The middle of the motor's case holds the stator, takes its heat to the air and joins two end shields. Depths run from its front face; the rear face is at 148. Y is up.

- Stator: steel stack 128.2 across and 80 long, depth 28 to 108, entering from the rear. It must stay tight at 40 Nm with the case at 110 °C.
- Shields at both ends: 140 square, corners R19; spigots 128.88 × 3; O-rings 132 × 1.78 press on the faces; a 3 mm dowel stands 5 out at X 32, Y −63.5
- Four M5 tie rods run the full length on a 165 circle, on the diagonals
- Power socket on top at X 23.5, depth 135: foot 25 square, four M2.5 screws at 20 pitch reaching 4.6 deep, 16 mm lead hole
- Rating plate on the −X side, Y 35: M2 screws at depths 8.5 and 71.5

Spray-proof. We build 5,000 a year.

The section is the same over the whole length, so it is extruded in 6063-T6, sawn and bored from both ends. Aluminium spreads the heat, and an extrusion has no draft to turn away.

A round wall stands inside a square one. The four corner rooms between them take the tie rods, outside the O-rings. The round wall is 5 thick at the corners, and the sides are 6 thick over the stator.

The stator seat is 128.0, which gives 0.2 of interference. Aluminium outgrows steel by 0.0015 a kelvin here, so 90 K of warming leaves 0.07. At 180 °C the bore opens by about 0.47, and the stack drops in freely against a shoulder of 126. An undercut at the shoulder lets the first sheets lie flat. Behind the seat the bore is at least 128.4, so the stack passes.

The socket's screw holes are blind, 5.4 of thread in a drilled 6.1, so no thread leads water inside.

The part in FreeCAD (millimetres):

```python
"""Housing."""

import FreeCAD as App
import Part
from FreeCAD import Vector
from math import atan2, cos, pi, radians, sin, sqrt, tan

SIDE, CORNER_R = 140, 19
HOUSING_AT = 58
REAR_AT = 206
HOUSING_L = REAR_AT - HOUSING_AT
LEAD_IN = 0.5
REGISTER_D = 129
REGISTER_L = 3
DOWEL_D = 3
DOWEL_DRILL = 6.5
DOWEL_PLAY = 0.1
DOWEL_XY = (32, -63.5)
TAP_DRILL = {2: 1.6, 2.5: 2.05, 3: 2.5, 4: 3.3, 5: 4.2, 8: 6.8, 16: 14.5}
HOUSING_WALL, HOUSING_BORE, VOID_FILLET, FREE_BORE = 5, 126, 4, 128.4
PLATE_PITCH = 63
PLATE_Y = 35
PLATE_AT = 98
PLATE_TAP = 4.5
PLATE_DRILL = 6
POWER_X = 23.5
POWER_AT = 193
FOOT_PITCH = 20
LEAD_HOLE = 16
FOOT_TAP = 5.4
FOOT_DRILL = 6.1
STACK_AT = 86
STATOR_D = 128
SHOULDER_L, UNDERCUT_D, UNDERCUT_W = 4, 128.6, 1.6
CORE_L = 80
FOOT_HOLES = [(i * FOOT_PITCH / 2, j * FOOT_PITCH / 2) for i in (-1, 1) for j in (-1, 1)]


def slope(angle):
    return tan(radians(angle))


def turned(points):
    """A solid of revolution about Z from a half section (radius, z)."""
    corners = [Vector(r, 0, z) for r, z in points]
    face = Part.Face(Part.makePolygon(corners + corners[:1]))
    return face.revolve(Vector(0, 0, 0), Vector(0, 0, 1), 360)


def corner_voids(wall, inner_r, tip_r, length):
    """What is left of an outline inside its wall and outside a round wall: one room in each corner."""
    half, corner_r = SIDE / 2 - wall, CORNER_R - wall
    straight = half - corner_r

    # The tip fillet touches the flat wall and the round one
    cx = half - tip_r
    cy = sqrt((inner_r + tip_r) ** 2 - cx ** 2)
    angle = atan2(cy, cx)
    middle = (angle - pi) / 2
    flat_end = Vector(half, cy, 0)
    tip = Vector(cx + tip_r * cos(middle), cy + tip_r * sin(middle), 0)
    round_end = Vector(inner_r * cos(angle), inner_r * sin(angle), 0)

    def swapped(p):
        return Vector(p.y, p.x, 0)

    corner_start = Vector(half, straight, 0)
    corner_mid = straight + corner_r * cos(pi / 4)
    round_mid = inner_r * cos(pi / 4)
    edges = [
        Part.LineSegment(flat_end, corner_start),
        Part.Arc(corner_start, Vector(corner_mid, corner_mid, 0), swapped(corner_start)),
        Part.LineSegment(swapped(corner_start), swapped(flat_end)),
        Part.Arc(swapped(flat_end), swapped(tip), swapped(round_end)),
        Part.Arc(swapped(round_end), Vector(round_mid, round_mid, 0), round_end),
        Part.Arc(round_end, tip, flat_end),
    ]
    room = Part.Face(Part.Wire([e.toShape() for e in edges])).extrude(Vector(0, 0, length))
    return [room.rotated(Vector(0, 0, 0), Vector(0, 0, 1), i * 90) for i in range(4)]


def blind(d, depth, thread=0, thread_depth=0):
    """A drilled hole from z = 0 toward -Z, with its point; its mouth is tapped or reamed wider."""
    mouth = [(thread / 2, 0), (thread / 2, -thread_depth), (d / 2, -thread_depth)] if thread else [(d / 2, 0)]
    return turned([(0, 0), *mouth, (d / 2, -depth), (0, -depth - d / 2 * slope(20))])


def pos(x, y, z=0):
    return App.Placement(Vector(x, y, z), App.Rotation())


def rot(axis, angle):
    return App.Placement(Vector(0, 0, 0), App.Rotation(axis, angle))


def placed(shape, placement):
    return shape.transformed(placement.toMatrix())


def top(x, z, height=SIDE / 2):
    """A place on top of the case, with Z up."""
    return pos(x, height, z) * rot(Vector(1, 0, 0), -90)


FLIP = rot(Vector(1, 0, 0), 180)
FAR_SIDE = pos(-SIDE / 2, PLATE_Y, PLATE_AT - HOUSING_AT) * rot(Vector(0, 1, 0), -90)


def housing_section():
    """The extrusion: a round wall in a square one; the tie rods run through the corner rooms."""
    case = Part.makeBox(SIDE, SIDE, HOUSING_L, Vector(-SIDE / 2, -SIDE / 2, 0))
    upright = [e for e in case.Edges if e.BoundBox.ZLength > HOUSING_L / 2]
    case = case.makeFillet(CORNER_R, upright)
    return case.cut(corner_voids(HOUSING_WALL, STATOR_D / 2 + HOUSING_WALL, VOID_FILLET, HOUSING_L))


def housing_front_bore():
    """From the front: register, free bore, and the back of the stator's shoulder."""
    r, end, shoulder = REGISTER_D / 2, REGISTER_L + 3, STACK_AT - SHOULDER_L - HOUSING_AT
    return [(r + LEAD_IN, 0), (r, LEAD_IN), (r, end), (FREE_BORE / 2, end + 1), (FREE_BORE / 2, shoulder), (HOUSING_BORE / 2, shoulder)]


def housing_rear_bore():
    """From the rear: register, free bore, stator seat and its shoulder."""
    r, seat, end = REGISTER_D / 2, STACK_AT - HOUSING_AT, HOUSING_L - REGISTER_L - 3
    return [
        (r + LEAD_IN, HOUSING_L), (r, HOUSING_L - LEAD_IN), (r, end), (FREE_BORE / 2, end - 1),
        (FREE_BORE / 2, seat + CORE_L + 5), (STATOR_D / 2, seat + CORE_L + 4),
        (STATOR_D / 2, seat + UNDERCUT_W), (UNDERCUT_D / 2, seat + UNDERCUT_W),
        (UNDERCUT_D / 2, seat), (HOUSING_BORE / 2, seat),
    ]


def make_housing():
    housing = housing_section()
    housing = housing.cut(turned([(0, 0), *housing_front_bore(), *housing_rear_bore()[::-1], (0, HOUSING_L)]))

    holes = []
    dowel = blind(DOWEL_D + DOWEL_PLAY, DOWEL_DRILL)
    for place in (pos(*DOWEL_XY, 0) * FLIP, pos(*DOWEL_XY, HOUSING_L)):
        holes.append(placed(dowel, place))

    power = top(POWER_X, POWER_AT - HOUSING_AT)
    holes.append(placed(blind(LEAD_HOLE, 20), power))
    foot = blind(TAP_DRILL[2.5], FOOT_DRILL, 2.5, FOOT_TAP)
    for x, y in FOOT_HOLES:
        holes.append(placed(foot, power * pos(x, y)))

    plate = blind(TAP_DRILL[2], PLATE_DRILL, 2, PLATE_TAP)
    for i in (-1, 1):
        holes.append(placed(plate, FAR_SIDE * pos(i * PLATE_PITCH / 2, 0)))

    for hole in holes:
        housing = housing.cut(hole)
    return housing


result = make_housing()
Part.show(result)
```
